This part holds the two bearings of a vibrator's shaft in an aluminium housing. The housing has a recess 76 mm across; from its floor, our datum, a 44 mm bore runs 28 mm down. Four M4 threads lie in the floor on a 55 mm circle. Both bearings are 6003 (17 x 35 x 10 mm): the upper one's top is 5 mm above the floor, the lower one's underside 27 mm below it. An unbalanced weight turns with the shaft, 7 mm above the floor, and pulls outward with 330 N at 3,000 rpm. Its middle is 14.5 mm above the upper bearing's. The housing runs warm. One per machine, 80 a year.

The pull turns with the shaft, so it travels round the outer rings and would make loose ones creep. By levers the upper bearing takes 330 x 36.5 / 22 = 547 N. Both outer rings are therefore pressed, into seats of 34.98 mm.

The liner is C45 steel because it grows with the bearings. Seats cut straight into aluminium would open by about 0.015 mm over 40 °C and lose most of that grip.

It is turned as a flanged sleeve. A 31 mm bore between the seats leaves a shoulder for each bearing. The outside is 43.98 mm, a close slide in the housing. The flange is 68 x 5 mm, and its four screws are countersunk, since the weight passes only 2 mm above. Pilot and lower seat are cut in one chucking; the upper seat follows with the pilot held in bored jaws.

CAD program (build123d, mm):

```python
"""Bearing liner. The load turns with the weight, so both outer rings sit N7 in steel, which keeps its grip when warm; the bearings have C3 clearance.
z points up, and the housing's floor, on which the flange lies, is at z = -25."""

import math
from build123d import *

CLEAR = {2.5: 2.9, 3: 3.4, 4: 4.5, 5: 5.5, 6: 6.6, 8: 9, 10: 11}
SINK = 0.25  # a countersunk head lies this far under its face
LEAD = 0.5  # lead-in chamfer
PRESS = 0.02  # interference of the outer rings in their seats, on the diameter
PLAY = 0.04  # on the diameter; this pilot takes half of it
SHAKER_BEARING, SHAKER_ROOM, SHAKER_SPAN = (17, 35, 10), 20, 22  # a 6003; depth of the weight's room; from bearing to bearing
LINER_D, LINER_FLANGE_D, LINER_FLANGE_T, LINER_BC = 44, 68, 5, 55
LINER_END = SHAKER_ROOM + SHAKER_SPAN + SHAKER_BEARING[2] + 1
DOWN = (Align.CENTER, Align.CENTER, Align.MAX)


def polar(r, angle):
    return r * math.cos(math.radians(angle)), r * math.sin(math.radians(angle))


def circle_of(d, n, z=0, start=0):
    """n places on a circle of diameter d."""
    return [Pos(*polar(d / 2, start + 360 * k / n), z) for k in range(n)]


def half_section(*points):
    """The half section of a round piece through (r, z) corners; a third number chamfers that corner."""
    cut = []
    for before, here, after in zip(points[-1:] + points[:-1], points, points[1:] + points[:1]):
        p = Vector(*here[:2])
        cut += [p + (Vector(*q[:2]) - p).normalized() * here[2] for q in (before, after)] if len(here) > 2 else [p]
    return Face(Wire.make_polygon([(p.X, 0, p.Y) for p in cut]))


def drill(places, d, depth):
    """Holes from each place down its z."""
    with Locations(*[p * Pos(0, 0, 0.2) for p in places]):
        Cylinder(d / 2, depth + 0.2, align=DOWN, mode=Mode.SUBTRACT)


def countersink(places, m, depth):
    """Holes for ISO 10642 screws."""
    top = 1.12 * m + SINK + 0.2
    drill(places, CLEAR[m], depth)
    with Locations(*[p * Pos(0, 0, 0.2) for p in places]):
        Cone(0.5, top, top - 0.5, align=DOWN, mode=Mode.SUBTRACT)


LINER_SEAT = -SHAKER_ROOM - LINER_FLANGE_T

_, outside, w = SHAKER_BEARING
seat, r, upper = (outside - PRESS) / 2, (LINER_D - PLAY / 2) / 2, -SHAKER_ROOM
with BuildPart() as piece:
    revolve(half_section((seat, upper, LEAD), (LINER_FLANGE_D / 2, upper, LEAD), (LINER_FLANGE_D / 2, LINER_SEAT), (r, LINER_SEAT), (r, -LINER_END, LEAD), (seat, -LINER_END, LEAD),
                         (seat, upper - SHAKER_SPAN), (seat - 2, upper - SHAKER_SPAN), (seat - 2, upper - w), (seat, upper - w)), Axis.Z)
    countersink(circle_of(LINER_BC, 4, upper), 4, LINER_FLANGE_T)

result = piece.part
```
